A robot's front cover, 2.5 mm ABS, slides on backward over sensor heads that must meet its holes. This part, fixed inside the cover, guides it there.
- Heads are 16 mm across, their holes 17.5 mm. They reach the holes in the last 4 mm of travel.
- y runs backward from the front face of the sensor bracket, x from the middle, z up from the floor.
- The bracket is 2 mm thick. It has a 10.3 by 6.3 mm window at x = 56 and a 12 by 6.3 mm slot at x = −56, both at z = 106.
- The cover's inner face is bowed and drafted, about 23 mm ahead of the bracket in the middle.
- Sensor cases reach 7 mm ahead of the bracket. The lowest hole between the openings begins at z = 121.
- Fitted by hand; 150 a year.

The heads have 0.75 mm of room all round, so the guide must be finer than that and must engage first. Two tongues, 10 by 6 mm, enter the bracket with 0.3 mm of play in the window. The slot on the other side fixes only the height, so an error in their spacing can't jam them. They reach 12 mm past the bracket's face, well before the heads arrive, and 2 mm chamfers lead them in.

A bar 132 mm wide and 12 mm high joins the tongues. Its front copies the cover's bowed, drafted inside for a full glue face, and its top at z = 115 stays below the hole.

That curved face and the small number favour printing. I print in ABS because solvent cement then welds it to the ABS cover.

The model, in CadQuery:

```python
"""Cover locator. Cemented inside the front cover in a jig that pins the sonar ports. Its tongues enter the sensor bracket before the heads reach their ports. Here y runs from the middle of the robot's base; the bracket's front face is at y = -229."""

import math
import cadquery as cq


def tan(angle):
    return math.tan(math.radians(angle))


BASE_L = 514
END_R = 1000
COVER_T, COVER_DRAFT = 2.5, 3
WAIST_Z = 64
COVER_TOP = 203
LOCATOR, LOCATOR_Y = (132, 12), -244
TONGUE = (10, 6)
TONGUE_L = 27
TONGUE_X = 56
TONGUE_Z = 106
TONGUE_LEAD_IN = 2


def wall_grow(z):
    return (WAIST_Z - z) * tan(COVER_DRAFT)


def front_r(z):
    """Radius of the front cover's inner face at a height between waist and top."""
    waist, top = WAIST_Z - COVER_T * tan(22.5), COVER_TOP - COVER_T
    return END_R - COVER_T + wall_grow(top) * (z - waist) / (top - waist)


(wide, high), low = TONGUE, TONGUE_Z - TONGUE[1] / 2

cover_inside = cq.Workplane(
    obj=cq.Solid.makeCone(
        front_r(low),
        front_r(low + LOCATOR[1]),
        LOCATOR[1],
        pnt=cq.Vector(0, END_R - BASE_L / 2, low),
        dir=cq.Vector(0, 0, 1),
    )
)

tongues = (
    cq.Workplane("XY", origin=(0, LOCATOR_Y, low))
    .pushPoints([(TONGUE_X, 0), (-TONGUE_X, 0)])
    .box(wide, TONGUE_L, high, centered=(True, False, False))
)

result = (
    cq.Workplane("XY", origin=(0, -BASE_L / 2, low))
    .box(LOCATOR[0], LOCATOR_Y + BASE_L / 2, LOCATOR[1], centered=(True, False, False))
    .intersect(cover_inside)
    .union(tongues)
    .faces(">Y")
    .edges()
    .chamfer(TONGUE_LEAD_IN)
)
```
